A pool robot's turning head carries this blade. While the robot travels at 0.2 m/s, drag must lay it back so that it catches a fixed stop; at a standstill it must rise by itself and let go. Datum: its level pivot axis x, measured outward from the head's vertical axis; angles from the rear horizontal upward.

It swings from 30° to 126°. The head's boss, 20 mm across, ends at x 79, with a 4 mm pin (tip knurled to 4.2) reaching x 96.7. Two grooves in its face, 4 to 8.8 mm radius and 3.2 deep, run from 0° to 156° and 180° to 336°. The stop's lug spans x 110 to 116.5, tops out 4.5 mm below the pivot and pushes rearward with 0.34 N.

The head's skirt is 72 mm in radius up to 20 mm above the pivot; 50 mm up, its flank reaches x 48. Hand knocks: 10 N at the tip. 60,000 a year.

It has to float up, so it is PP, at 0.9 g/cm³. The blade has about 54 cm² for the drag to work on and some 20 cm³ for lift, which gives 1 mN m. It is 5.8 mm thick at the pivot and thins to 2 at the tip. A 10 N knock bends it most near the hub: 10 × 99 / (33.5 × 5.4² / 6) = 6 MPa.

The hub is pressed onto the pin until the tip meets a step in the bore, which leaves 0.3 mm to the boss. Two dogs, each 60° wide, run in the 156° grooves and stop it after 96°.

At the outer end a heel hangs 8.3 mm below the pivot while the blade lies back, so it overlaps the lug by 3.8 mm. After 57° of rise, almost upright, it clears the lug's top. The blade's inner edge steps in only above the skirt. It is injection moulded, with a slide for hub and dogs.

CAD program (CadQuery, mm):

```python
"""Paddle. Its pivot is the x axis, and outward from the head is -x; the blade is drawn at 0 degrees, along +y, which is the rear."""

import math
import cadquery as cq

THIN = 2.5  # head and small mouldings
DRAFT = 1
SEAM = 0.3  # between mouldings that nest
PADDLE_REST = 30
PADDLE_T, PADDLE_TAPER = 5.8, 1  # the blade thins toward its tip
DOG, DOG_L, DOG_R = 60, 3.2, (4.2, 8.5)  # two dogs inside the boss limit its swing: degrees, length, radii
PADDLE_PIN = 4
PADDLE_PIN_L = 34
PADDLE_BOSS_X, PADDLE_BOSS_D, PADDLE_BEARING_X = -79, 20, -63
PADDLE_HUB_D, PADDLE_STEP_X, PADDLE_HUB_X, HEEL_X = 17, -86, -106, -113.5
PADDLE_SPUR = [(-8, 0, 0), (-14.5, 0, 0), (-14, -5.5, 1), (-6, -6.5, 0)]
BLADE = [(-80, 0, 0), (-80, 11.5, 0), (-74.5, 11.5, 1), (-71, 42, 7), (-50.5, 54, 3), (-48, 111, 12), (-116.5, 105, 48), (HEEL_X, 0, 0)]


def lean(height, draft=DRAFT):
    return abs(height) * math.tan(math.radians(draft))


def polar(radius, angle):
    return radius * math.cos(math.radians(angle)), radius * math.sin(math.radians(angle))


def oblong(w, h, r=0, x=0, y=0):
    return [(x + i * w / 2, y + j * h / 2, r) for i, j in ((1, 1), (-1, 1), (-1, -1), (1, -1))]


def outline(corners, plane="XY", offset=0, inset=0):
    """A closed wire through the corners, each rounded by its radius; inset moves every side inward."""
    points = [cq.Vector(u, v) for u, v, _ in corners]
    hand = math.copysign(1, sum(a.cross(b).z for a, b in zip(points, points[1:] + points[:1])))
    bends = []
    for k, (point, (_, _, radius)) in enumerate(zip(points, corners)):
        come, go = (point - points[k - 1]).normalized(), (points[(k + 1) % len(points)] - point).normalized()
        turn = math.atan2(come.cross(go).z, come.dot(go))
        point = point + cq.Vector(-(come + go).y, (come + go).x) * (hand * inset / (1 + come.dot(go)))
        if radius:
            radius = max(radius - inset * hand * math.copysign(1, turn), 0.3)
            leg, bulge = radius * math.tan(abs(turn) / 2), radius * (1 / math.cos(turn / 2) - 1)
            bends.append([point - come * leg, point + (go - come).normalized() * bulge, point + go * leg])
        else:
            bends.append([point])
    sketch = cq.Workplane(plane).workplane(offset=offset).moveTo(bends[0][0].x, bends[0][0].y)
    for k, bend in enumerate(bends):
        if k:
            sketch = sketch.lineTo(bend[0].x, bend[0].y)
        if len(bend) > 1:
            sketch = sketch.threePointArc((bend[1].x, bend[1].y), (bend[2].x, bend[2].y))
    return sketch.close()


def loft(sections):
    return cq.Workplane(obj=cq.Solid.makeLoft([section.val() for section in sections], True))


def drafted(corners, start, end, draft=DRAFT, inset=0, plane="XY"):
    """A prism that narrows by its draft from start to end."""
    return loft([outline(corners, plane, start, inset), outline(corners, plane, end, inset + lean(end - start, draft))])


def spun(sketch):
    """A profile revolved about the pivot."""
    return sketch.revolve(360, (0, 0, 0), (1, 0, 0))


def post(d, start, end, draft=DRAFT):
    """A round boss or core along the pivot, d across at start, that narrows by its draft toward end."""
    tip = d / 2 - lean(end - start, draft)
    return spun(cq.Workplane("XY").polyline([(start, 0), (start, d / 2), (end, tip), (end, 0)]).close())


def lead_in(d, start, inward):
    """A chamfer on the mouth of a bore."""
    return post(d + 0.8, start, start + inward * 0.5, 45)


def sharp(*points):
    return [(*p, 0) for p in points]


def sector(radius, start, end):
    return sharp((0, 0), polar(radius, start), polar(radius, (start + end) / 2), polar(radius, end))


DOGS = [(turn - DOG / 2, turn + DOG / 2) for turn in (0, 180)]  # in degrees from the blade
PADDLE_PIN_X = PADDLE_BEARING_X + SEAM

face, r = PADDLE_BOSS_X - SEAM, PADDLE_HUB_D / 2
heel = -90 - PADDLE_REST
deep = PADDLE_HUB_X + THIN
dogs, cores = [], []
for start, end in DOGS:
    dogs.append(
        post(2 * DOG_R[1], face, face + DOG_L)
        .cut(post(2 * DOG_R[0] + 0.1, face + DOG_L, face))
        .intersect(drafted(sector(24, start, end), face, face + DOG_L, plane="YZ"))
    )
    # the hub is cored between the dogs, whose webs carry the blade
    cores.append(
        spun(outline(sharp((face, 3.7), (deep, 4), (deep, r - 2.5), (face, r - 2))))
        .intersect(drafted(sector(24, end, start + 180), face, deep, 0.6, 0.05, "YZ"))
    )

sections = []
for side in (-1, 0, 1):
    tilt = math.radians(side * PADDLE_TAPER)
    plane = cq.Plane((0, 0, side * PADDLE_T / 2), (1, 0, 0), (0, math.sin(tilt), math.cos(tilt)))
    sections.append(outline(BLADE, plane, inset=abs(side) * 0.08))
blade = loft(sections)

hub = spun(outline([(face, 0, 0), (face, PADDLE_BOSS_D / 2, 0), (PADDLE_STEP_X, PADDLE_BOSS_D / 2 - 0.1, 1.2), (PADDLE_STEP_X - 0.3, r, 0),
                    (PADDLE_HUB_X + 0.1, r - 0.1, 0.6), (PADDLE_HUB_X, 0, 0)]))

# the heel hangs below the pivot, and catches a stop, only while the blade lies back
fan = [(0, 0, 0), (*polar(r - 0.2, heel), 0), (*polar(r + 1.1, heel + 30), 8), (*polar(r + 1.1, heel + 90), 8), (r - 0.2, 0, 0)]
catch = (
    outline(fan, "YZ", PADDLE_HUB_X - 10)
    .extrude(20)
    .intersect(drafted(oblong(PADDLE_HUB_X + 2 - HEEL_X, 40, 0, (HEEL_X + PADDLE_HUB_X + 2) / 2 + 0.2), 0, -r - 1))
    .cut(drafted(oblong(4.6, 20, 0, PADDLE_HUB_X - 2.3, 10), -r - 1, -PADDLE_T / 2))
)
spur = (
    outline(PADDLE_SPUR, "YZ", PADDLE_STEP_X - 5)
    .extrude(10)
    .intersect(drafted(oblong(3.4, 40, 0, PADDLE_STEP_X + 2.5), 0, -r))
)

paddle = blade.union(hub).union(catch).union(spur)
for dog in dogs:
    paddle = paddle.union(dog)
for core in cores:
    paddle = paddle.cut(core)
for side in (1, -1):
    paddle = paddle.cut(post(2.8, face + DOG_L, PADDLE_HUB_X + 1.5, 0.55).translate((0, side * (DOG_R[0] + 2), 0)))
# it is pressed on until the pin's tip meets a step, which sets its end play
paddle = (
    paddle.cut(post(PADDLE_PIN - 0.1, face, PADDLE_PIN_X - PADDLE_PIN_L, 0))
    .cut(post(PADDLE_PIN - 1.8, PADDLE_PIN_X - PADDLE_PIN_L, deep))
    .cut(lead_in(PADDLE_PIN + 0.2, face, -1))
)

result = paddle
```
